Inside an aircraft's tail, a pushrod turns each control flap through this lever, at up to 38 N on a ball link whose M2 screw sits 15 mm from the flap's axis. A drive pin with a 3 mm square end comes in from outboard each time the tail panel is plugged on, and has to find its seat unseen; from inboard a 3 mm dowel enters 2 mm and keeps the lever on its axis while the panel is off. The lever has 6.75 mm of room along the axis and 11 mm across at its hub, any play on the square must be taken up from above through a 9.5 mm hole in the body, and 400 a year are needed.

Play at the square could let the flap flutter, so the clamping screw decides this part. The square is 3.1 mm for a 3 mm pin, which slides in freely; an M3 set screw then presses on one flat. It needs thread, so I add a 6 mm wide boss that reaches 6.5 mm from the axis and gives 4.9 mm of it.

The same screw sets the thickness. In a 6 mm plate its thread has 2 mm of metal on the inboard side and 1 mm on the outboard. For strength far less would do: 38 N at 15 mm is only 0.57 N m.

The outline is laser-cut from 6061-T6 plate, a 9 mm hub tapering to a 6 mm tip with an M2 thread. The square is broached over a 3.3 mm bore. On the outboard face a 4.6 mm countersink leads the pin in, since nobody can see it enter.

The part in FreeCAD (millimetres):

```python
"""Tail lever."""

import math
import FreeCAD as App
import Part
from FreeCAD import Vector

DRIVE_SQUARE = 3
LEVER, LEVER_T, LEVER_V, LEVER_HUB, LEVER_TIP = 15, 6, 6.5, 9, 6
LEVER_SQUARE, LEVER_BORE, LEVER_LEAD = DRIVE_SQUARE + 0.1, 3.3, 4.6  # a countersink leads the drive pin into the square
SET_SCREW, SET_SCREW_V, LEVER_BOSS = (3, 5), 10, (6, 6.5)  # takes up the square's play; its boss's width and height

SET_SCREW_AT = Vector(0, 0, SET_SCREW_V - LEVER_V)  # it looks up at the key's hole while the flap is at rest

lean = math.asin((LEVER_HUB - LEVER_TIP) / 2 / LEVER)
across, up = math.sin(lean), math.cos(lean)
hub_top = Vector(across, up, 0) * (LEVER_HUB / 2)
hub_bottom = Vector(across, -up, 0) * (LEVER_HUB / 2)
tip_top = Vector(LEVER, 0, 0) + Vector(across, up, 0) * (LEVER_TIP / 2)
tip_bottom = Vector(LEVER, 0, 0) + Vector(across, -up, 0) * (LEVER_TIP / 2)

hub = Part.Arc(hub_top, Vector(-LEVER_HUB / 2, 0, 0), hub_bottom)
tip = Part.Arc(tip_bottom, Vector(LEVER + LEVER_TIP / 2, 0, 0), tip_top)
outline = Part.Wire([
    hub.toShape(),
    Part.LineSegment(hub_bottom, tip_bottom).toShape(),
    tip.toShape(),
    Part.LineSegment(tip_top, hub_top).toShape(),
])
lever = Part.Face(outline).extrude(Vector(0, 0, LEVER_T))

boss = Part.makeBox(LEVER_BOSS[1], LEVER_BOSS[0], LEVER_T, Vector(-LEVER_BOSS[1], -LEVER_BOSS[0] / 2, 0))
boss = boss.makeFillet(1, [e for e in boss.Edges if e.BoundBox.ZLength > LEVER_T / 2])
lever = lever.fuse(boss).removeSplitter()

lever = lever.cut(Part.makeBox(LEVER_SQUARE, LEVER_SQUARE, LEVER_T, Vector(-LEVER_SQUARE / 2, -LEVER_SQUARE / 2, 0)))
lever = lever.cut(Part.makeCylinder(1, LEVER_T, Vector(LEVER, 0, 0)))  # M2
lever = lever.cut(Part.makeCylinder(LEVER_BORE / 2, LEVER_T))
lever = lever.cut(Part.makeCone(0, LEVER_LEAD / 2, LEVER_LEAD / 2, Vector(0, 0, LEVER_T - LEVER_LEAD / 2)))
lever = lever.cut(Part.makeCylinder(SET_SCREW[0] / 2, LEVER_HUB, SET_SCREW_AT, Vector(-1, 0, 0)))  # M3

result = lever.removeSplitter()
Part.show(result)
```
